This arm joins a microscope's head to its focus slide. The datum is the head's axis and the arm's top face.

The head is a 76 mm cylinder that drops in from above and is clamped by an M6 set screw, 10 mm below the top and 14 degrees behind the right-hand side. The key may put 2 N m on it.

The slide's face is 146 mm behind the axis, 1 mm inside a column slot 29.8 mm wide. Three M4 screws come through it: two 13 mm below the top at 6 mm either side, one 47 mm below at 2 mm right. A 6 mm cable sleeve enters 35 mm below the top, 7.5 mm left.

Cables run inside to a snap-in socket in the underside, 71 mm behind the axis, for a 3 mm wall and an opening of 13.4 x 14.4 mm. Access is from above, under a 1.5 mm lid that lies flush with the top and carries the head's 94 mm flange. The total load is 56 N at the head's axis. We need 2,500 a year.

The clamp screw decides the structure: 2 N m on M6 gives about 2,000 / (0.2 x 6) = 1,700 N of thrust. A split clamp or an open shell would spread, so the head sits in a closed collar with a wall of at least 3 mm. Four ribs tie it to the outer walls, and one of them, over 8 mm wide, carries the M6 thread. Two more brace it from the floor at the back.

The load gives 56 x 146 = 8,200 N mm at the slide. The top screws sit 42 mm above the lower edge of the tongue, so they share 8,200 / 42 = 195 N. The tongue is about 25 mm wide and enters the column's slot.

Hollow shell, collar and ribs come out of one die in A380 aluminium, with 3 mm walls and the room for cables open at the top. The seat is cast 0.6 mm small and bored to 76 mm, and the tongue is milled flat. The underside slopes 9 degrees, with the socket's window in it.

CAD program (CadQuery, mm):

```python
"""Carrier. Z is the head's axis, with the arm's top face at z = 213; +X is right and +Y is back."""

from math import cos, radians, sin, tan
import cadquery as cq

PITCH = {3: 0.5, 4: 0.7, 6: 1}
WALL = 3

SLIDE_Y = 146
WIRE_X = -7.5
WIRE_Z = 178
GROMMET_D = 6
CARRIER_SCREWS = [(2, 166), (6, 200), (-6, 200)]  # x, z
SEAM = 213
HEAD_D = 76
LID_T = 1.52
DECK = SEAM - LID_T
CARRIER_ROWS = [(SEAM, -50.5, 144.5, 43, 50, 36, 8), (184, -43, 144, 42, 43.5, 34.5, 30), (128, -40, 143, 39, 40.5, 31, 28)]  # height, front, back, half widths, corner
KEEL_SLOPE = 9
CARRIER_KEEL = [(-60, 189), (118, 189 - 178 * tan(radians(KEEL_SLOPE)), 14), (137, 131, 2), (150, 131)]
CLAMP_AT = 14
LID_SCREWS = [cq.Location((0, y, DECK)) for y in (52, 105)]
JACK = cq.Location((0, *CARRIER_KEEL[0]), (1, 0, 0), -KEEL_SLOPE) * cq.Location((0, 133, 0))


def outline(points):
    """A flat face from (x, y) or (x, y, corner radius)."""
    face = cq.Face.makeFromWires(cq.Wire.makePolygon([cq.Vector(p[0], p[1], 0) for p in points], close=True))
    for x, y, *r in points:
        if r:
            corner = min(face.Vertices(), key=lambda v: (v.Center() - cq.Vector(x, y, 0)).Length)
            face = face.fillet2D(r[0], [corner])
    return face


def both(half):
    """A right half outline, completed by its mirror image."""
    return [*half, *[(-p[0], *p[1:]) for p in half[::-1]]]


def block(place, x0, x1, y0, y1, depth, taper):
    """A rectangle sunk from a place and widened by the taper on its way down."""
    spread = 2 * depth * tan(radians(taper))
    return (
        cq.Workplane("XY", origin=((x0 + x1) / 2, (y0 + y1) / 2, -depth))
        .rect(x1 - x0 + spread, y1 - y0 + spread)
        .extrude(depth, taper=taper)
        .val()
        .moved(place)
    )


def turned(place, outer):
    """A solid of revolution from (diameter, z), closed along its axis."""
    points = [(0, outer[0][1]), *[(d / 2, z) for d, z in outer]]
    if outer[-1][0]:
        points.append((0, outer[-1][1]))
    return cq.Workplane("XZ").polyline(points).close().revolve(360, (0, 0), (0, 1)).val().moved(place)


def peg(place, d, depth, taper):
    """Round, d across at the place, widening on its way down."""
    return turned(place, [(d, 0), (d + 2 * depth * tan(radians(taper)), -depth)])


def hole(place, d, depth, tap=False):
    """It ends in the drill's point; under a thread the core hole runs on for three pitches."""
    pitch = PITCH[d] if tap else 0
    core = [(d - pitch, -depth), (d - pitch, -depth - 3 * pitch)] if tap else []
    return turned(place, [(d, 0.6), (d, -depth), *core, (0, -depth - 3 * pitch - 0.3 * (d - pitch))])


def carrier_plan(z, nose, back, bow, half, stern, corner, inset):
    plan = outline(both([
        (bow - inset, nose + inset, corner - inset),
        (half - inset, -8, 20),
        (half - inset, 45, 100),
        (stern - inset, back - 1.8 * inset, 4 - inset),
    ]))
    return plan.outerWire().moved(cq.Location((0, 0, z)))


def carrier_form(inset):
    slope = radians(KEEL_SLOPE)
    keel = outline([
        *[(y + inset * 0.7, z + inset * (1 - 0.7 * sin(slope)) / cos(slope), *r) for y, z, *r in CARRIER_KEEL],
        (150, 220),
        (-60, 220),
    ]).moved(cq.Plane.named("YZ", (-60, 0, 0)).location)
    form = (
        cq.Workplane(obj=cq.Solid.extrudeLinear(keel, cq.Vector(120, 0, 0)))
        .cut(block(JACK * cq.Location((0, 0, inset)), -16 - inset, 16 + inset, 0, 90, 40, 3))  # arch between the two heels
        .intersect(cq.Workplane(obj=cq.Solid.makeLoft([carrier_plan(*row, inset) for row in CARRIER_ROWS], True)))
    )
    if inset:
        form = form.intersect(cq.Workplane("XY", origin=(0, 50, 141)).rect(200, 300).extrude(100))
    return form


CARRIER_HOLES = [
    *[hole(cq.Plane.named("ZX", (x, SLIDE_Y, z)).location, 4, 9.5, tap=True) for x, z in CARRIER_SCREWS],
    *[hole(p, 3, 6, tap=True) for p in LID_SCREWS],
    hole(cq.Location((0, 0, 0), (0, 0, 1), CLAMP_AT) * cq.Plane.named("YZ", (HEAD_D / 2 + 12, 0, 203)).location, 6, 14.5, tap=True),
    hole(cq.Plane.named("ZX", (WIRE_X, SLIDE_Y, WIRE_Z)).location, GROMMET_D, 9),
]


def jack_window():
    return cq.Workplane("YZ").polyline(both([(7.2, 0), (8, WALL)])).close().extrude(6.7, both=True).val().moved(JACK)


def carrier_room():
    room = carrier_form(WALL)
    room = room.cut(peg(cq.Location((0, 0, DECK)), HEAD_D + 2 * WALL, 50, 2))  # a closed collar seats the head and takes the clamp screw's thrust
    for angle in (0, 180, 270):  # filled where it meets the walls, so that the die has no knife edge
        room = room.cut(block(cq.Location((0, 0, DECK - 15), (0, 0, 1), angle), 30, 56, -17, 17, 35, 2))
    for angle, half in ((CLAMP_AT, 4.2), (60, 1.5), (120, 1.5), (166, 1.5), (228, 1.5), (312, 1.5)):  # ribs brace it
        room = room.cut(block(cq.Location((0, 0, DECK), (0, 0, 1), angle), 30, 56 if 30 < angle < 150 else 70, -half, half, 50, 1))
    for p in LID_SCREWS:
        room = room.cut(peg(p, 6.4, 55, 1))
    return room


# tongue to the slide
tongue_top = 12 + (SEAM - 158) * tan(radians(0.8))
tongue = (
    cq.Workplane("XZ", origin=(0, SLIDE_Y, 0))
    .polyline([(-12, 158), (12, 158), (tongue_top, SEAM), (-tongue_top, SEAM)])
    .close()
    .extrude(SLIDE_Y - 141)
)

carrier = (
    carrier_form(0)
    .union(tongue)
    .cut(carrier_room())
    .cut(jack_window())
    .cut(cq.Workplane("XY", origin=(0, 0, 170)).circle(HEAD_D / 2).extrude(SEAM - 170))
)
for drill in CARRIER_HOLES:
    carrier = carrier.cut(drill)

result = carrier
```
